Two legs of a 4 mm polyurethane-jacketed tether, their centres 8 mm apart, are clamped together to close an eye round an underwater vehicle's lifting hook; this piece is the jaw that the screws are driven into. The opposite jaw is 4 mm thick, has the same channels for the legs, and passes two M2.5 × 8 screws, 9 mm apart along the line midway between the legs. Lifting snatches of 250 N put about 125 N on each leg, in sea water, and 1,500 jaws are needed a year.

The jaw must grip a soft jacket without cutting it, and hold a thread in the sea. I mill it from 6061-T6 as a block of 16 × 15 × 4 mm and anodise it.

Each channel has the tether's own 2 mm radius but is only 1.7 mm deep. With the tether laid in, the two jaws stand 0.6 mm apart. The screws close that gap and squeeze each leg from 4 to 3.4 mm, or 15%, over the 15 mm between the channels' rounded ends. Whether that holds 125 N on a wet jacket is to be tested.

Sharp channel edges could cut the jacket, as each snatch pulls the squeezed legs against them where they leave the jaw. So I round the channels' ends to 0.5 mm and their long edges to 0.3 mm. The opposite jaw needs the same rounding, which I ask of its designer.

The land between the channels is 4 mm wide, so an M2.5 thread leaves about 0.8 mm on each side, and 0.5 mm at the face, where the edges are rounded. The thread runs through the full 4 mm, and an 8 mm screw ends flush once the jaws meet. Under the channels 2.3 mm of metal remain, and 1.8 mm at their rounded ends.

CAD program (build123d, mm):

```python
"""Tether clamp."""

from build123d import *

SIDES = (1, -1)
LEAD_D = 4
TETHER_PITCH = 8
TETHER_SQUEEZE = 0.6
TETHER_JAW = (16, 15, 4)  # along the tether, across it, thick
CHANNEL_ENDS, CHANNEL_EDGES = 0.5, 0.3  # radii that keep the channels from cutting the jacket
TETHER_SCREWS, TETHER_HOLES = [Vector(4.5 * side, 0) for side in SIDES], (2.5, 2.7)
hole = TETHER_HOLES[0]

length, width, thick = TETHER_JAW
with BuildPart() as jaw:
    Box(length, width, thick, align=(Align.CENTER, Align.CENTER, Align.MAX))
    with BuildSketch(Plane.YZ):
        with Locations(*[(side * TETHER_PITCH / 2, TETHER_SQUEEZE / 2) for side in SIDES]):
            Circle(LEAD_D / 2)
    extrude(amount=length, both=True, mode=Mode.SUBTRACT)
    fillet(jaw.edges().filter_by(GeomType.CIRCLE), CHANNEL_ENDS)
    fillet(jaw.edges().filter_by(Axis.X).filter_by_position(Axis.Y, 1 - width / 2, width / 2 - 1), CHANNEL_EDGES)  # runs on along the jaw's ends
    with Locations(*TETHER_SCREWS):
        Hole(hole / 2)

result = jaw.part
```
